The elbow of a 20 kg robot arm: it carries four motors and the forearm.

Datum: elbow axis (Y) at mid-plane; X forward, Z up.
- Reducer: face y −84, barrel 150, 32 deep; 16 M8 on 166.
- Elbow motor: face y 12, centre x 20.5, z −56.4; pilot 95, four M8 on 130; slides 0.4 mm to set its mesh.

From the roll axis, 115 up (y/z):
- Wrist-motor plate, x 100: M6 ±92/−6, ±52/98; dowels 6 mm, ±74/−6. Behind it three motors, 60 mm square and 135 long, at 0/78 and ±63/35, come out to the rear; in front turn wheels of 159 mm on the axis and 101 mm at −56/67.
- Forearm nose, x 170: M8 ±20/−95, ±66/−72, ±99/−33, ±100/110; dowels 8 mm, ±85/−53.
- Rear cover, x −65: M5 ±56/−20, ±94/88, ±50/114.

Two 24 mm cable grommets enter from the left. A 30 mm stop on the lower arm, y −128 to −110, on radius 135, at −58° at zero, ends travel past −180° and +75°.

Peak 1,500 N m. Its weight hangs 700 mm from the shoulder. Reducer and wrist gears run in separate oils; wrist motors stay dry. Dust, hosing. 1,500 yearly.

Each kilogram here costs the shoulder 9.81 × 0.7 = 6.9 N m, so I choose aluminium A356. Separate closed rooms call for sand cores, and sand casting suits 1,500 a year.

One core forms the reducer's oil room, with its opening to the elbow motor's pinion. The other forms the dry motor room and, in front of the ledge at x 100, the wrist gears' room. The motor plate closes the window between those two. The general wall is 7 mm; beside the wrist gears it thins to 5.3 mm.

Sixteen M8 carry the peak torque with 1,500 / (16 × 0.083) = 1.1 kN each. Their threads are 20 mm deep, because aluminium threads need length. The motor's pilot is bored to 95.4 mm, which gives the 0.4 mm of slide.

Reamed dowel holes place the motor plate and the nose, since both carry gear centres. Two cast lugs on radius 135 meet the stop about 2° past each end of travel. The roof and keel are pitched, as draft for the pattern.

CAD program (build123d, mm):

```python
"""Elbow housing."""

import math
from functools import cache
from typing import NamedTuple
from build123d import *

class Holes(NamedTuple):
    """Like holes in the face that looks toward side. kind: through, blind, tap, tap through, ream or ream through. seat, rise: a spot face and the metal above it. sink: a countersink's diameter."""
    side: str
    level: float
    spots: list
    d: float
    depth: float
    kind: str = "through"
    seat: float = 0
    rise: float = 0
    sink: float = 0


class Bore(NamedTuple):
    """A stepped seat: (diameter, depth) from the widest on, with a lead-in at its mouth."""
    side: str
    level: float
    spots: list
    steps: list
    lead: float = 0.5


class Pocket(NamedTuple):
    """A milled floor at level, within an outline of (u, v, radius) corners, under rise of metal."""
    side: str
    level: float
    corners: list
    rise: float


class Motor(NamedTuple):
    square: float
    length: float
    flange: float
    pilot: float
    circle: float
    screw: float
    rotor: float
    shaft: float
    cord: float


def polar(radius, angle, about=(0, 0)):
    return about[0] + radius * math.cos(math.radians(angle)), about[1] + radius * math.sin(math.radians(angle))


def circle_of(count, radius, first=0, about=(0, 0)):
    return [polar(radius, first + 360 * k / count, about) for k in range(count)]


def oblong(u0, u1, v0, v1, radius=0):
    return [(u0, v0, radius), (u1, v0, radius), (u1, v1, radius), (u0, v1, radius)]


def disc(d, at=(0, 0)):
    return oblong(at[0] - d / 2, at[0] + d / 2, at[1] - d / 2, at[1] + d / 2, d / 2)


def both_sides(half):
    """The points of the +u side, followed by their mirror images."""
    return [*half, *((-p[0], *p[1:]) for p in reversed(half) if p[0])]


def swung(corners, angle, to=(0, 0)):
    c, s = polar(1, angle)
    return [(to[0] + p[0] * c - p[1] * s, to[1] + p[0] * s + p[1] * c, *p[2:]) for p in corners]


def ridged(u0, u1, v0, v1, parting, radius=0):
    """An oblong whose two ends in u rise to a ridge at v = parting, as draft for a pull along v."""
    rise = max(v1 - parting, parting - v0) * math.tan(math.radians(DRAFT))
    return [(u0, v0, radius), (u1, v0, radius), (u1 + rise, parting), (u1, v1, radius), (u0, v1, radius), (u0 - rise, parting)]


def stepped(start, *steps):
    """(diameter, z) points of a shaft or bore that runs from start through (diameter, end) steps."""
    ends = [start, *(z for _, z in steps)]
    return [p for (d, z), before in zip(steps, ends) for p in ((d, before), (d, z))]


def sync_mark(side, level, *spots, depth=3):
    """Dimples that line up with those of the next link when the axis stands at zero; the revolution counters are set by them."""
    return Holes(side, level, list(spots), 4, depth, "blind")


ELBOW_OFFSET = 115
RANGE = {1: (-180, 180), 2: (-95, 155), 3: (-180, 75), 4: (-400, 400), 5: (-120, 120), 6: (-400, 400)}
CENTRE = [(0, 0)]
DRAFT = 2
STOCK = 3
MOTOR_SLIDE = 0.4
PITCH = {3: 0.5, 4: 0.7, 5: 0.8, 6: 1, 8: 1.25, 10: 1.5, 12: 1.75, 16: 2}
ELBOW_MOTOR = Motor(square=110, length=190, flange=14, pilot=95, circle=130, screw=8, rotor=56, shaft=28, cord=2)
CASE_3 = circle_of(16, 83, 11.25)
MOTOR_3_ANGLE = -70
MOTOR_3_AT = polar(60, MOTOR_3_ANGLE)
BUFFER_RADIUS = 135
BUFFER_ANGLE = -58
SEAT_3 = -84
MOTOR_3_SEAT = 12
HOUSING_REAR = -65
LEDGE = 100
HOUSING_FRONT = 170
HOUSING_WALL = 7


def raised(corners):
    return swung(corners, 0, (0, ELBOW_OFFSET))


def housing_section(half, top, bottom, radius, wall=0):
    """Across the elbow housing, from the roll axis; roof and keel are pitched as draft."""
    return both_sides([(0, bottom + wall - 2), (half - 66 - 0.4 * wall, bottom + wall, 40 - wall), (half - wall, bottom + 70 + 0.4 * wall, 40 - wall), (half - wall, top - wall, radius - wall), (0, top - wall + 3)])


def cover_section(inset=0):
    half, top, _, radius = REAR_SECTION
    return both_sides([(half - inset, inset - 28, 36 - inset), (half - inset, top - inset, radius - inset), (0, top - inset + 3)])


FRONT_SECTION, MID_SECTION, REAR_SECTION = (116, 126, -105, 30), (114, 125, -104, 36), (104, 121, -90, 48)
GEAR_ROOM = both_sides([(35, -85, 50), (72, -52, 50), (82, -20, 8), (110, -20, 12), (110, 120, 54)])
MOTOR_WINDOW = both_sides([(96, 2, 6), (96, 68, 6), (33, 68, 4), (33, 110, 6)])
MOTOR_WAY = both_sides([(80, -2), (95, 2, 5), (95, 68, 5), (80, 72)])  # the outer wrist motors come out through the rear wall
PLATE_RECESS = both_sides([(31, -28, 10), (47, -17, 10), (107, -17, 10), (107, 76, 10), (67, 108, 10), (43, 119, 10)])
NOSE_SCREWS, NOSE_DOWELS = both_sides([(20, -95), (66, -72), (99, -33), (100, 110)]), both_sides([(85, -53)])
MOTOR_PLATE_SCREWS, MOTOR_PLATE_DOWELS = both_sides([(92, -6), (52, 98)]), [(74, -6), (-74, -6)]
COVER_SCREWS = both_sides([(56, -20), (94, 88), (50, 114)])
GLAND_SEAT, GLANDS = 116, [(48, 78), (14, 92)]
ELBOW_STOPS, ELBOW_STOP_FACE = (BUFFER_ANGLE + RANGE[3][1] + 15.5, BUFFER_ANGLE + RANGE[3][0] - 15.5), -120
HOUSING_LUG = swung(oblong(-32, 32, -18, 18, 8), 15, (78, 112))
DRESS_BOSSES = (24, 16)  # inside the wall, behind the rear and the front dress thread; a wrist gear turns close to the front one
CASE_3_TAPS = Holes("-Y", SEAT_3, CASE_3, 8, 20, "tap")
MOTOR_3_TAPS = Holes("+Y", MOTOR_3_SEAT, circle_of(4, ELBOW_MOTOR.circle / 2, 45, MOTOR_3_AT), 8, 19, "tap")
NOSE_TAPS = Holes("+X", HOUSING_FRONT, raised(NOSE_SCREWS), 8, 19, "tap")
MOTOR_PLATE_TAPS = Holes("+X", LEDGE, raised(MOTOR_PLATE_SCREWS), 6, 13, "tap")
COVER_TAPS = Holes("-X", HOUSING_REAR, raised(COVER_SCREWS), 5, 11, "tap")
HOUSING_PLUGS = [Holes("+X", 74, [(-20, -62)], 12, 26, "tap through", 22, 20),
                 Holes("-X", -101, [(-42, -12)], 12, 38, "tap through", 22, 6), Holes("-Z", 11, [(135, 0)], 12, 20, "tap through", 22, 5)]  # the reducer room's filler and the wrist gears' drain
HOUSING_CUTS = {
    "case recess": Pocket("-Y", SEAT_3, disc(186), 6),
    "reducer seat": Bore("-Y", SEAT_3, CENTRE, [(150, 33)], 1),
    "dress threads": Holes("-Y", -116, [(-18, 150), (138, 205)], 6, 6, "tap"),
    "motor 3 face": Pocket("+Y", MOTOR_3_SEAT, swung(oblong(-72, 72, -72, 58, 10), 0, MOTOR_3_AT), STOCK + 1),
    "motor 3 pilot": Bore("+Y", MOTOR_3_SEAT, [MOTOR_3_AT], [(ELBOW_MOTOR.pilot + MOTOR_SLIDE, 6)], 0.3),
    "grommet holes": Holes("+Y", GLAND_SEAT, GLANDS, 24, 36),
    "front face": Pocket("+X", HOUSING_FRONT, oblong(-126, 126, -2, 254, 10), 8),
    "plate ledge": Pocket("+X", LEDGE, raised(PLATE_RECESS), STOCK + 1),
    "rear face": Pocket("-X", HOUSING_REAR, raised(cover_section(-3)), 8),
    "nose dowels": Holes("+X", HOUSING_FRONT, raised(NOSE_DOWELS), 8, 12, "ream"),
    "plate dowels": Holes("+X", LEDGE, raised(MOTOR_PLATE_DOWELS), 6, 9, "ream"),
    "case threads": CASE_3_TAPS, "motor 3 threads": MOTOR_3_TAPS, "nose threads": NOSE_TAPS, "plate threads": MOTOR_PLATE_TAPS, "cover threads": COVER_TAPS, "oil holes": HOUSING_PLUGS,
    "sync mark": sync_mark("-X", -106, (-76, 0), depth=6),
}
COVER_RIM = 14
WAYS = {"+X": (1, 0, 0), "-X": (-1, 0, 0), "+Y": (0, 1, 0), "-Y": (0, -1, 0), "+Z": (0, 0, 1), "-Z": (0, 0, -1)}


def point(side, level, at=(0, 0)):
    """(u, v) is (y, z) on an X face, (x, z) on a Y face and (x, y) on a Z face."""
    return {"X": (level, at[0], at[1]), "Y": (at[0], level, at[1]), "Z": (at[0], at[1], level)}[side[1]]


def facing(side, level=0, at=(0, 0), turn=0):
    return Plane(point(side, level, at), x_dir=WAYS["+Y" if side[1] == "X" else "+X"], z_dir=WAYS[side]).location * Location((0, 0, 0), (0, 0, turn))


def corner_arcs(corners):
    """Anticlockwise round (u, v, radius) corners: each one's point, or the start, middle and end of its arc."""
    if sum(a[0] * b[1] - a[1] * b[0] for a, b in zip([corners[-1], *corners], corners)) < 0:
        corners = corners[::-1]
    bends = []
    for before, here, after in zip([corners[-1], *corners], corners, [*corners[1:], corners[0]]):
        at, radius = Vector(*here[:2]), here[2] if len(here) > 2 else 0
        a, b = (Vector(*before[:2]) - at).normalized(), (Vector(*after[:2]) - at).normalized()
        if radius:
            half = math.acos(a.dot(b)) / 2
            bends.append((at + a * (radius / math.tan(half)), at + (a + b).normalized() * (radius / math.sin(half) - radius), at + b * (radius / math.tan(half))))
        else:
            bends.append((at,))
    return bends


def outline(corners):
    bends, edges = corner_arcs(corners), []
    for bend, following in zip(bends, [*bends[1:], bends[0]]):
        if len(bend) > 1:
            edges.append(Edge.make_three_point_arc(*bend))
        if (following[0] - bend[-1]).length > 1e-6:
            edges.append(Edge.make_line(bend[-1], following[0]))
    return Face(Wire(edges))


def prism(axis, corners, start, end, draft=DRAFT, edge=0):
    """An outline extruded along an axis, narrowing by draft, its far edge rounded."""
    side = ("+" if end > start else "-") + axis
    face = outline([(p[0], -p[1] if side in ("-X", "+Y", "-Z") else p[1], *p[2:]) for p in corners])
    way = Vector(0, 0, abs(end - start))
    solid = Solid.extrude_taper(face, way, draft) if draft else Solid.extrude(face, way)
    if edge:
        solid = solid.fillet(edge, solid.edges().group_by(Axis.Z)[-1])
    return solid.moved(facing(side, start))


def parted(axis, corners, start, parting, end, draft=DRAFT, edge=0):
    """Both halves of a drafted body whose outline lies in the parting plane."""
    return prism(axis, corners, parting, start, draft, edge).fuse(prism(axis, corners, parting, end, draft, edge))


def spun(corners, side="+Z", at=(0, 0)):
    """A (radius, height, corner radius) section revolved about an axis."""
    return Solid.revolve(Plane.XZ * outline(corners), 360, Axis.Z).moved(facing(side, 0, at))


def lofted(rows, ruled=False):
    """A body along X through (x, corners) sections."""
    return Solid.make_loft([outline(corners).outer_wire().moved(facing("+X", x)) for x, corners in rows], ruled)


def drilled(holes):
    """The drill's diameter, and how deep its full diameter goes."""
    if holes.kind.startswith("tap"):
        return round(holes.d - PITCH[holes.d] + 0.01, 1), holes.depth + 2 * PITCH[holes.d] * (holes.kind == "tap")
    if holes.kind.startswith("ream"):
        return round(holes.d) - 0.2, holes.depth + 1.5 * (holes.kind == "ream")
    return holes.d, holes.depth


def cutters(feature):
    if isinstance(feature, Pocket):
        return [prism(feature.side[1], feature.corners, feature.level, feature.level + feature.rise * sum(WAYS[feature.side]), 0)]
    if isinstance(feature, Bore):
        rim = [(d / 2, -z) for d, z in stepped(0, *feature.steps)]
        if feature.lead:
            rim[:1] = [(rim[0][0] + feature.lead, 0), (rim[0][0], -feature.lead)]
        tip = rim[-1][1]
    else:
        (drill, deep), blind = drilled(feature), feature.kind in ("blind", "tap", "ream")
        rim = [(feature.seat / 2, feature.rise), (feature.seat / 2, 0)] * bool(feature.seat) + [(feature.d / 2, 0), (feature.d / 2, -feature.depth)]
        if feature.sink:
            rim[-2:-1] = [(feature.sink / 2, 0), (feature.d / 2, (feature.d - feature.sink) / 2)]
        rim += [(drill / 2, -feature.depth), (drill / 2, -deep)] * (deep > feature.depth)
        tip = -deep - 0.3 * drill * blind
    tool = spun([(0, rim[0][1]), *rim, (0, tip)])
    return [tool.moved(facing(feature.side, feature.level, at)) for at in feature.spots]


def listed(feature):
    return feature if isinstance(feature, list) else [feature]


def machine(*features):
    """Cuts holes, bores and pockets from the piece that is being built."""
    for kind in (Pocket, Bore, Holes):
        if tools := [tool for feature in features for one in listed(feature) if isinstance(one, kind) for tool in cutters(one)]:
            add(tools, mode=Mode.SUBTRACT)


def housing_body(wall, rear, front):
    return lofted([(x, raised(housing_section(*sizes, wall))) for x, sizes in ((rear, REAR_SECTION), (-30, MID_SECTION), (front, FRONT_SECTION))], True)


def elbow_drum():
    return parted("Y", disc(212), -88, 0, MOTOR_3_SEAT + STOCK, edge=5)


@cache
def housing_skin():
    with BuildPart() as p:
        add(housing_body(0, HOUSING_REAR - 8, HOUSING_FRONT + 8) & prism("Z", ridged(HOUSING_REAR - 2, HOUSING_FRONT + 2, -125, 125, 0), -10, 260, 0))
        add(prism("Y", disc(196), -125, -86, 3), mode=Mode.SUBTRACT)
        add(elbow_drum())
        lobe = swung(oblong(-64, 64, -64, 64, 30), 0, MOTOR_3_AT)
        add(prism("Y", lobe, 0, -62, 20).fuse(prism("Y", lobe, 0, MOTOR_3_SEAT + STOCK)))
        add([prism("Y", swung(oblong(-22, 22, -19, 19, 8), angle, polar(BUFFER_RADIUS, angle)), -60, ELBOW_STOP_FACE, 3, 2) for angle in ELBOW_STOPS])
        add(prism("Y", HOUSING_LUG, -60, -122, 3, 2))
        add([prism("Y", disc(20, at), -104, -116, 6) for at in HOUSING_CUTS["dress threads"].spots])
        add([prism("Y", disc(38, at), 70, GLAND_SEAT, 3) for at in GLANDS])
    return p.part


@cache
def housing_cores():
    with BuildPart() as room:
        add(housing_body(HOUSING_WALL, HOUSING_REAR - 8, HOUSING_FRONT + 8) & prism("X", oblong(-130, 130, 0, 260), HOUSING_REAR + 17, LEDGE - 19, 0))
        add(prism("X", raised(cover_section(COVER_RIM)), -140, -40, 0) & prism("Z", ridged(-125, 0, -125, 125, 0), -10, 260, 0))
        add(prism("X", raised(MOTOR_WAY), -140, -40, 0) & prism("Z", ridged(-125, 0, -125, 125, 0), -10, 260, 0))
        add(prism("Y", disc(206), -130, MOTOR_3_SEAT + STOCK + 1, 0), mode=Mode.SUBTRACT)
        add(prism("X", raised(MOTOR_WINDOW), 60, LEDGE + 10, 0))
        add(prism("X", raised(GEAR_ROOM), LEDGE + STOCK, 230, 0) & prism("Z", ridged(90, 215, -125, 125, 0), -10, 260, 0))
        add([prism("Y", disc(d, at), -114, -104, 6) for d, at in zip(DRESS_BOSSES, HOUSING_CUTS["dress threads"].spots)], mode=Mode.SUBTRACT)
    with BuildPart() as gearbox:
        add(spun([(0, -120), (69, -120), (71, -46, 6), (54, -14, 8), (0, -14)], "+Y"))
        add(spun([(0, -54), (28, -54, 6), (32, -8, 4), (44, 0), (42, 45), (0, 45)], "+Y", MOTOR_3_AT))
    return [room.part, gearbox.part]


@cache
def make_elbow_housing():
    with BuildPart() as p:
        add(housing_skin())
        add(housing_cores(), mode=Mode.SUBTRACT)
        machine(*HOUSING_CUTS.values())
    return p.part


result = make_elbow_housing()
```
